- The arm of a pipetting gantry: it reaches forward over the deck and carries the pipettor's rail on its left face.
- Datum: forward distance from the carriage plate it butts on; heights from the rail's centreline.
- Rail: 15 mm wide, M3 holes every 40 mm, from 48.5 to 448.5 mm forward. Its carriage needs end stops and a home sensor.
- A fixed wall crosses at 39 to 41 mm forward. It has two slots, at heights -122 to -74 and 8 to 56, and is solid between them. The arm moves sideways along these.
- A lead screw runs 22 mm left of the rail's seat at height 32. Its end support is fixed to the arm's front end, 461 mm forward.
- Sheet covers enclose heights -113 to 49 and are fixed to the arm.
- Load: 30 N upward at the tip, 481 mm forward and 126 mm left of the rail's seat, besides the pipettor's weight. Twist may lift the tip by 0.2 mm.
- 300 a year.

The tip hangs beside the arm, so twist matters more than bending. A 10 mm plate, 154 mm high, bends by only 30 × 481³ / (3 × 69,000 × 3.04 million) = 0.005 mm. With the carriage 416 mm forward, 30 N × 131 mm twist it by about 0.0013 rad, which lifts the tip 0.17 mm.

It is milled from 6061-T6 and anodised, which gives the rail a flat seat and keeps the moving weight down.

At the rear a notch leaves two tongues, 31 and 30 mm high, that pass through the wall's slots. The notch ends 1.5 mm in front of the wall.

Three M5 threads in the tongues' ends take the carriage plate's screws: one low and two high, where the pipettor's weight always pulls. Two M4 threads in the front edge hold the screw's support. Threads for the rail, stops, sensor and covers go right through.

The model, in build123d:

```python
"""Beam plate, in the robot's coordinates: x to the right, y to the rear, z up.

The brief's forward distance is 286 - y, its height is z - 358, and the rail's seat is at x = 230.
"""

from collections import namedtuple
from build123d import *

X, Y, Z = Vector(1, 0, 0), Vector(0, 1, 0), Vector(0, 0, 1)
DOWN = (Align.CENTER, Align.CENTER, Align.MAX)
CUT, SIDES = Mode.SUBTRACT, (-1, 1)
FRONT = -322
SKIN = 4
WAIST = 195
NOSE_UP, RAKE, WAIST_HEIGHT = 4, 9, 208
SHELL = Pos(0, FRONT, WAIST_HEIGHT) * Rot(-NOSE_UP, 0, 0) * Pos(0, -FRONT, -WAIST)
FACE_IN_SHELL = Pos(0, FRONT, WAIST) * Rot(90 - RAKE, 0, 0)
FACE = SHELL * FACE_IN_SHELL
RECESS_LOW = -114
SCREEN_TILT = 23
SCREEN_IN_FACE = Pos(0, RECESS_LOW, -2) * Rot(-SCREEN_TILT, 0, 0) * Pos(0, 57)
SCREEN = FACE * SCREEN_IN_FACE
INSERT_L = 8
SHEET = 2
WALL_X = 315
FLOOR = 70
OUTER_X = WALL_X + SHEET
DECK = 188
DECK_T = 6
BACK = 245
UNDER = DECK - DECK_T
CEILING, PANEL_Y = 540, 348  # in SHELL
SUPPLY = Pos(175, 175, FLOOR) * Rot(0, 0, 180)
BOARD = Pos(-190, 150, FLOOR + 8)
BOARD_HOLES = [(x, y) for x in (-94, 0, 94) for y in (-74, 74)] + [(94, 47)]
LIGHT = SHELL * Pos(0, -120, CEILING - 8) * Rot(180, 0, 0)
LIGHT_HOLES = [(x, 0) for x in (-190, -76, 76, 190)]
UV_LAMP = SHELL * Pos(45, -170, CEILING) * Rot(180, 0, 0)
INLET = SHELL * Pos(90, PANEL_Y, 160) * Rot(-90, 0, 0) * Rot(0, 0, 180)
EARTH, PANEL_EARTH = Pos(110, 290, FLOOR), SHELL * Pos(140, PANEL_Y - SHEET, 160) * Rot(90, 0, 0) * Rot(0, 0, 90)
ARM_X = 339
CYCLER, STRIP, CHIP = Pos(-61, -11, DECK), Pos(67, -107, DECK), Pos(-54, -163, DECK)
RECOVERY = [Pos(165, -42, DECK), Pos(165, -170, DECK)]
SPINDLES = [*RECOVERY, CHIP]
NESTS = [Pos(-228, 88, DECK), Pos(113, 88, DECK)]
BAYS = [Pos(-232, -43, DECK), Pos(-232, -155, DECK)]
NEST_H = 13
BAY_H = 26
STAND_H = 30
RETAINER_T = 2
BLOCK_FLANGE = 3
PELTIER_T = 4
SINK_BASE = 10
DISC_T = 0.4
BLOCK_FOOT = -DECK_T - RETAINER_T - BLOCK_FLANGE
SINK_TOP = BLOCK_FOOT - PELTIER_T
HOOD_TRAVEL = 112
HOOD_SIZE = (190, 100)
HOOD_LOW = 10
HOOD_H = 22.5
HOOD = CYCLER * Pos(0, HOOD_TRAVEL, HOOD_LOW)
CAM_X = 69
BOWL_T = 1.2
BOWL_FOOT = -64
MOUNT_T = 4
MOUNT = DECK + BOWL_FOOT - MOUNT_T
DAMPERS = [(-135, -205), (-135, -120), (250, -205), (250, 5), (85, 15)]
LID_PIN = 5
RECOVERY_EARS = (-50, 50)
RECOVERY_HINGE, CHIP_HINGE = Pos(241, -106, DECK + LID_PIN), CHIP * Pos(80, 0, LID_PIN)
TIP_HINGE = NESTS[0] * Pos(0, 50, NEST_H + LID_PIN) * Rot(0, 0, 90)
HINGES = [*(RECOVERY_HINGE * Pos(0, y) for y in RECOVERY_EARS), CHIP_HINGE, TIP_HINGE]


def frame(origin, z, x=None):
    return Location(Plane(origin=origin, x_dir=x, z_dir=z))


def seats(way, points, within=Location()):
    """Places for screws whose heads look along way."""
    return [within * frame(p, way) for p in points]


def tipped(y, z):
    """A point of the housing's side view, on the level chassis."""
    return tuple((SHELL * Pos(0, y, z)).position)[1:]


def both_sides(x, points, inward=False):
    return [frame((s * x, *p), X * (-s if inward else s)) for s in SIDES for p in points]


def square(a, b, z=0):
    return [(x * a / 2, y * b / 2, z) for x in SIDES for y in SIDES]


Rail = namedtuple("Rail", "width height total gap car_w car_l holes pitch seat")
RAIL_9 = Rail(9, 6.5, 10, 2, 20, 28.9, (10, 15), 20, 3)
RAIL_12 = Rail(12, 8, 13, 3, 27, 34.7, (15, 20), 25, 3.5)
RAIL_15 = Rail(15, 10, 16, 4, 32, 58.8, (25, 25), 40, 5.5)


class Guide:
    """A miniature ball rail. place lies on its seat under the carriage, with x along the travel."""

    def __init__(self, rail, place, travel, length, side=1):
        self.rail, self.place, self.travel, self.length = rail, place, travel, length
        self.middle = place * Pos(sum(travel) / 2, 0)
        count = int((length - 10) // rail.pitch) + 1
        self.holes = [((k - (count - 1) / 2) * rail.pitch, 0, rail.seat) for k in range(count)]
        self.screws = seats(Z, self.holes[::2], self.middle)
        reach, beside = rail.car_l / 2 + 4.25, side * (rail.width / 2 + 4.75)  # M5 heads end the travel
        self.stops = seats(Z, [(travel[0] - reach, beside, 0), (travel[1] + reach, beside, 0)], place)
        self.sensors = [place * Pos(end, -beside) * Rot(0, 0, turn) * Pos(rail.car_l / 2 + 0.8, 0) for end, turn in zip(travel, (180, 0))]
        self.off_screws = (self.middle * Pos(self.holes[1][0], 0)).position - place.position

    def carried(self, thickness):
        return seats(Z, square(*self.rail.holes, self.rail.total + thickness), self.place)


class Drive:
    """A NEMA 17 lead screw motor. place is its flange, with z along the screw; its nut seats reach further on."""

    def __init__(self, place, reach, body, length, lead):
        self.place, self.body, self.length, self.lead = place, body, length, lead
        self.nut = place * Pos(0, 0, reach)
        self.nut_screws = seats(-Z, [(s * 8, 0, -3.5) for s in SIDES], self.nut)
        self.name = f"lead screw stepper motor 17 x {body}, Tr8 x {lead}, {length} long"

    def screws(self, thickness):
        return seats(Z, square(31, 31, thickness), self.place)

    def feet(self, stand):
        return seats(-Y, [(s * 14, stand - BRACKET_T, 16) for s in SIDES], self.place)


X_TRAVEL, Y_TRAVEL, Z_TRAVEL, MAGNET_TRAVEL = (-384, 61), (-335, 0), (-100, 0), (-81, 0)
PLATE_T, BRACKET_T, STAND, X_STAND = 10, 3, 26, 41
X_FACE, SADDLE_X, SADDLE_LEFT, X_RAILS, X_SCREW_Z = 312, 190, 156, (258, 347), 303
SADDLE_BACK = X_FACE - RAIL_15.total
SADDLE_FRONT = SADDLE_BACK - PLATE_T
BEAM_X, BEAM_FRONT, BEAM_LOW, BEAM_HIGH, Y_RAIL_Z, Y_SCREW = 230, -175, 250, 404, 358, (208, 390)
BEAM_RIGHT, STEADY_REACH = BEAM_X + PLATE_T, BEAM_X + PLATE_T / 2 - Y_SCREW[0]
CASE_X = 186
CASE_LOW = 243
CASE_T = 1.5
BAND_TOP = 302
HEAD_FACE = 180
HEAD_T = 8
HEAD_TOP = 486
SLIDER_BACK = 222
HEAD_BACK = HEAD_FACE + HEAD_T
NOZZLE = Pos(104, 140, 276)  # the end of the tip cone; the pipettor's heights count from here
BARREL_L = 62
SHELF_T = 8.5
PUMP_SEAT = 136
CAMERA = frame((104, HEAD_BACK, 336), Y, X)
X_GUIDES = [Guide(RAIL_15, frame((SADDLE_X, X_FACE, z), -Y, X), X_TRAVEL, 510, s) for z, s in zip(X_RAILS, (1, -1))]
Y_GUIDE = Guide(RAIL_15, frame((BEAM_X, (HEAD_BACK + SLIDER_BACK) / 2, Y_RAIL_Z), -X, Y), Y_TRAVEL, 400)
Z_GUIDE = Guide(RAIL_12, frame((NOZZLE.position.X, HEAD_FACE, 446), -Y, Z), Z_TRAVEL, 135)
HOOD_GUIDES = [Guide(RAIL_9, CYCLER * frame((s * 84, HOOD_TRAVEL, 0), Z, Y), (-HOOD_TRAVEL, 0), 145, -s) for s in SIDES]
MAGNET_GUIDE = Guide(RAIL_9, frame((38, 10, UNDER), -Z, Y), MAGNET_TRAVEL, 145)
X_DRIVE = Drive(frame((-256, X_FACE - X_STAND, X_SCREW_Z), X, -Z), SADDLE_LEFT + 256, 48, 570, 8)
Y_DRIVE = Drive(frame((Y_SCREW[0], SADDLE_BACK, Y_SCREW[1]), -Y, -Z), SADDLE_BACK - SLIDER_BACK, 40, 480, 8)
Z_DRIVE = Drive(frame((152, HEAD_FACE - STAND, 316), Z, X), 124, 34, 150, 2)
HOOD_DRIVE = Drive(frame((CYCLER.position.X, 190, UNDER - STAND), -Y, X), 29, 34, 150, 2)
MAGNET_DRIVE = Drive(frame((MAGNET_GUIDE.place.position.X, 88, UNDER - STAND), -Y, X), 42, 34, 150, 2)
STEADIES = [frame((WALL_X, X_FACE - X_STAND, X_SCREW_Z), -X, Y), frame((Y_SCREW[0], BEAM_FRONT, Y_SCREW[1]), -Y, X)]
CLIPS = {
    "Large": {"base": frame((-5, 292, FLOOR), Z, X), "saddle": frame((166, SADDLE_BACK, 234), Y, X), "tray mouth": frame((220, 224, CASE_LOW + CASE_T), Z, Y),
              "tray": frame((220, 74, CASE_LOW + CASE_T), Z, Y), "slider": frame((220, 196, 328), -Z, -Y), "slot": frame((183, SLIDER_BACK, 391.5), Y, -X),
              "head": frame((112, HEAD_BACK, 384), Y, Z)},
    "Medium": {"cycler": frame((-162, 15, UNDER), -Z, Y), "peltier": frame((-135, -78, UNDER), -Z, X), "magnet": frame((10, 150, UNDER), -Z, X)},
    "Small": {"y motor": frame((212, SADDLE_FRONT, 318), -Y, Z), "pump": frame((86, HEAD_FACE + HEAD_T / 2, 420), -X, Z), "z sensor": frame((92, HEAD_BACK, 440), Y, Z),
              "hood": HOOD * frame((-7, 55, -24), -X, Z), "loop": frame((-125, 116, UNDER), -Z, X), "stand": frame((70, 45, UNDER), -Z, Y)}}
Fix = namedtuple("Fix", "head d length places")
FIX = {
    "base": Fix("Button", 4, 8, both_sides(OUTER_X, [(y, FLOOR + 11) for y in (-215, 40, 295)])),
    "deck rails": Fix("Button", 4, 8, both_sides(OUTER_X, [(y, UNDER - 13) for y in (-160, 0, 160)])),
    "back wall": Fix("Button", 4, 8, both_sides(OUTER_X, [(BACK + 10, z) for z in (215, 480)])),
    "ceiling": Fix("Button", 4, 8, both_sides(OUTER_X, [tipped(y, CEILING - 11) for y in (-165, 70, 300)])),
    "rear panel": Fix("Button", 4, 8, both_sides(OUTER_X, [tipped(PANEL_Y - 13, z) for z in (225, 500)])),
    "deck": Fix("Button", 4, 12, seats(Z, [(s * 301, y, DECK) for s in SIDES for y in (-222, 0, 222)])),
    "upper covers": Fix("Button", 4, 8, both_sides(WALL_X, [tipped(*p) for p in ((-170, 428), (-178, 328), (200, 428), (200, 260))], True)),
    "lower covers": Fix("Button", 4, 8, both_sides(WALL_X, [tipped(*p) for p in ((-120, 150), (-120, 105), (265, 175), (265, 130))], True)),
    "chin": Fix("Button", 4, 8, both_sides(WALL_X, [tipped(-278, 135), tipped(-283, 105)], True)),
    "door": Fix("Button", 4, 8, both_sides(ARM_X, [tipped(*p) for p in ((-222, 490), (-242, 360), (-261, 240))], True)),
    "top cover": Fix("Button", 4, 8, seats(-Z, [(s * 270, y, CEILING) for s in SIDES for y in (-70, 60)], SHELL)),
    "screen": Fix("Button", 4, 8, seats(-Z, square(184, 70, -SKIN - INSERT_L - 2), SCREEN)),
    "supply": Fix("Button", 4, 5, seats(-Z, square(150, 50, -SHEET), SUPPLY)),
    "fan": Fix("Cap", 4, 45, seats(Z, square(105, 105, FLOOR - DECK + 38), CYCLER)),
    "board": Fix("Button", 3, 6, seats(Z, [(*p, 1.6) for p in BOARD_HOLES], BOARD)),
    "light": Fix("Button", 3, 6, seats(Z, [(*p, 1.6) for p in LIGHT_HOLES], LIGHT)),
    "uv lamp": Fix("Button", 3, 6, seats(Z, [(s * 26, 0, 2) for s in SIDES], UV_LAMP)),
    "inlet": Fix("Cap", 3, 8, seats(Z, [(s * 20, 0, 3) for s in SIDES], INLET)),
    "earth": Fix("Button", 4, 16, seats(-Z, [(0, 0, -SHEET)], EARTH)),
    "panel earth": Fix("Button", 4, 16, seats(-Z, [(0, 0, -SHEET)], PANEL_EARTH)),
    "dampers": Fix("Cap", 6, 10, seats(Z, [(*p, MOUNT + MOUNT_T) for p in DAMPERS])),
    "posts": Fix("Cap", 6, 10, seats(-Z, [(*p, FLOOR - SHEET) for p in DAMPERS])),
    "spindles": Fix("Cap", 3, 10, [p for s in SPINDLES for p in seats(Z, square(22, 22, BOWL_FOOT + BOWL_T), s)]),
    "stack": Fix("Cap", 4, 25, seats(-Z, square(140, 76, SINK_TOP - SINK_BASE - 2 * DISC_T), CYCLER)),
    "cams": Fix("Cap", 3, 12, seats(-Z, [(s * CAM_X, y, -DECK_T) for s in SIDES for y in (58, 72)], CYCLER)),
    "hood rails": Fix("Cap", 3, 8, [p for g in HOOD_GUIDES for p in g.screws]),
    "hood stops": Fix("Cap", 5, 5, HOOD_GUIDES[1].stops),
    "hood": Fix("Button", 3, 25, [p for g in HOOD_GUIDES for p in g.carried(HOOD_H)]),
    "hood arm": Fix("Cap", 3, 16, seats(Y, [(0, HOOD_SIZE[1] / 2 + PLATE_T, z) for z in (5, 14)], HOOD)),
    "hood bracket": Fix("Button", 4, 8, HOOD_DRIVE.feet(STAND)),
    "hood motor": Fix("Button", 3, 6, HOOD_DRIVE.screws(BRACKET_T)),
    "hood nut": Fix("Cap", 3, 10, HOOD_DRIVE.nut_screws),
    "magnet rail": Fix("Cap", 3, 8, MAGNET_GUIDE.screws),
    "magnet stops": Fix("Cap", 5, 5, MAGNET_GUIDE.stops),
    "carrier": Fix("Cap", 3, 30, MAGNET_GUIDE.carried(27.5)),
    "magnet bracket": Fix("Button", 4, 8, MAGNET_DRIVE.feet(STAND)),
    "magnet motor": Fix("Button", 3, 6, MAGNET_DRIVE.screws(BRACKET_T)),
    "magnet nut": Fix("Cap", 3, 10, MAGNET_DRIVE.nut_screws),
    "stand": Fix("Cap", 4, 35, seats(-Z, [(3, s * 80, -DECK_T - STAND_H) for s in SIDES], STRIP)),
    "bays": Fix("Cap", 3, 30, [p for b in BAYS for p in seats(-Z, square(60, 100, -DECK_T - BAY_H), b)]),
    "hinges": Fix("Cap", 3, 12, [p for h in HINGES[:3] for p in seats(-Z, [(9.5, s * 9, -LID_PIN - DECK_T) for s in SIDES], h)]),
    "tip hinge": Fix("Button", 3, 25, seats(-Z, [(9.5, s * 9, -LID_PIN - NEST_H - DECK_T) for s in SIDES], TIP_HINGE)),
    "nests": Fix("Cap", 3, 12, [p for n in NESTS for p in seats(-Z, [(s * 45, s * 54, -DECK_T) for s in SIDES], n)]),
    "x plate": Fix("Button", 5, 12, both_sides(OUTER_X, [(X_FACE + PLATE_T / 2, z) for z in (252, 303, 353)])),
    "x rails": Fix("Cap", 3, 12, [p for g in X_GUIDES for p in g.screws]),
    "x stops": Fix("Cap", 5, 6, X_GUIDES[1].stops),
    "saddle": Fix("Cap", 3, 14, [p for g in X_GUIDES for p in g.carried(PLATE_T)]),
    "x block": Fix("Button", 4, 16, seats(Y, [(SADDLE_LEFT + 17, SADDLE_BACK, X_SCREW_Z + s * 10) for s in SIDES])),
    "x bracket": Fix("Button", 4, 8, X_DRIVE.feet(X_STAND)),
    "x motor": Fix("Button", 3, 6, X_DRIVE.screws(BRACKET_T)),
    "x nut": Fix("Cap", 3, 10, X_DRIVE.nut_screws),
    "x steady": Fix("Button", 4, 16, seats(Z, [(STEADY_REACH, s * 8, PLATE_T) for s in SIDES], STEADIES[0])),
    "x sensor": Fix("Cap", 3, 12, seats(Z, [(11, 0, 6)], X_GUIDES[0].sensors[0])),
    "beam": Fix("Cap", 5, 20, seats(Y, [(BEAM_X + PLATE_T / 2, SADDLE_BACK, z) for z in (274, 382, 397)])),
    "y rail": Fix("Cap", 3, 12, Y_GUIDE.screws),
    "y stops": Fix("Cap", 5, 6, Y_GUIDE.stops),
    "slider": Fix("Cap", 3, 16, Y_GUIDE.carried(12.5)),
    "y motor": Fix("Cap", 3, 14, Y_DRIVE.screws(PLATE_T)),
    "y nut": Fix("Cap", 3, 10, Y_DRIVE.nut_screws),
    "y steady": Fix("Button", 4, 16, seats(Z, [(STEADY_REACH, s * 8, PLATE_T) for s in SIDES], STEADIES[1])),
    "y sensor": Fix("Cap", 3, 12, seats(Z, [(11, 0, 6)], Y_SENSOR := frame((BEAM_X, 229, Y_RAIL_Z - 16.8), -X, -Z))),
    "beam roof": Fix("Button", 3, 6, seats(X, [(BEAM_RIGHT + CASE_T, y, 392) for y in (-120, 200)])),
    "beam tray": Fix("Button", 3, 6, seats(X, [(BEAM_RIGHT + CASE_T, y, 258) for y in (-120, 200)])),
    "beam side": Fix("Button", 3, 6, seats(-X, [(CASE_X, y, BAND_TOP + 6) for y in (-120, 30, 110)])),
    "beam cap": Fix("Button", 3, 12, seats(X, [(BEAM_RIGHT + 5, BEAM_FRONT + 6, z) for z in (285, 330)])),
    "head": Fix("Button", 4, 16, seats(-Y, [(x, HEAD_FACE, 394.5) for x in (138, 168)])),
    "head cover": Fix("Button", 3, 12, seats(Z, [(x, HEAD_FACE + HEAD_T / 2, HEAD_TOP) for x in (128, 165)])),
    "z rail": Fix("Cap", 3, 10, Z_GUIDE.screws),
    "z stops": Fix("Cap", 5, 6, Z_GUIDE.stops),
    "z slide": Fix("Button", 3, 12, Z_GUIDE.carried(9)),
    "z arm": Fix("Cap", 3, 35, seats(-X, [(-14, 22.5, z) for z in (170, 185)], NOZZLE)),
    "z bracket": Fix("Button", 4, 8, Z_DRIVE.feet(STAND)),
    "z motor": Fix("Button", 3, 6, Z_DRIVE.screws(BRACKET_T)),
    "z nut": Fix("Cap", 3, 10, Z_DRIVE.nut_screws),
    "z sensor": Fix("Cap", 3, 12, seats(Z, [(11, 0, 6)], Z_GUIDE.sensors[1])),
    "pump": Fix("Cap", 2.5, 10, seats(-Z, square(23, 23, PUMP_SEAT - 7), NOZZLE)),
    "barrel": Fix("Cap", 3, 12, seats(Z, [(s * 8, 0, BARREL_L + SHELF_T) for s in SIDES], NOZZLE)),
    "camera": Fix("Cap", 3, 8, seats(Z, [(s * 12, -16, 3) for s in SIDES], CAMERA)),
    **{f"{name} clip": Fix("Button", 3, 6, [place * Pos(0, 0, 2)]) for places in CLIPS.values() for name, place in places.items()},
}
PITCH = {2.5: 0.45, 3: 0.5, 4: 0.7, 5: 0.8, 6: 1}


def slab(x, y, z, mode=Mode.ADD):
    """A block between two x, two y and two z."""
    with Locations([tuple(sum(v) / 2 for v in (x, y, z))]):
        Box(*(abs(v[1] - v[0]) for v in (x, y, z)), mode=mode)


def prism(plane, corners, low, high, r=0, mode=Mode.ADD):
    """A polygon on plane, extruded between two offsets."""
    with BuildSketch(plane.offset(low)) as outline:
        Polygon(*corners, align=None)
        if r:
            fillet(outline.vertices(), r)
    extrude(outline.sketch, high - low, dir=plane.z_dir, mode=mode)


def bore(places, d, depth, within=Location()):
    with Locations([within.inverse() * p for p in places]):
        Cylinder(d / 2, depth, align=DOWN, mode=CUT)


def tap(*names, within=Location(), through=False):
    for fix in map(FIX.get, names):
        bore(fix.places, fix.d, fix.length + (8 if through else 4 * PITCH[fix.d]), within)


with BuildPart() as part:
    slab((BEAM_X, BEAM_RIGHT), (BEAM_FRONT, SADDLE_FRONT), (BEAM_LOW, BEAM_HIGH))
    prism(Plane.YZ, [(BACK - 1.5, 281), (300, 281), (300, 374), (BACK - 1.5, 374)], BEAM_X, BEAM_RIGHT, 4.5, CUT)
    tap("beam", "y steady")
    tap("y rail", "y stops", "y sensor", "beam roof", "beam tray", "beam cap", through=True)

result = part.part
```
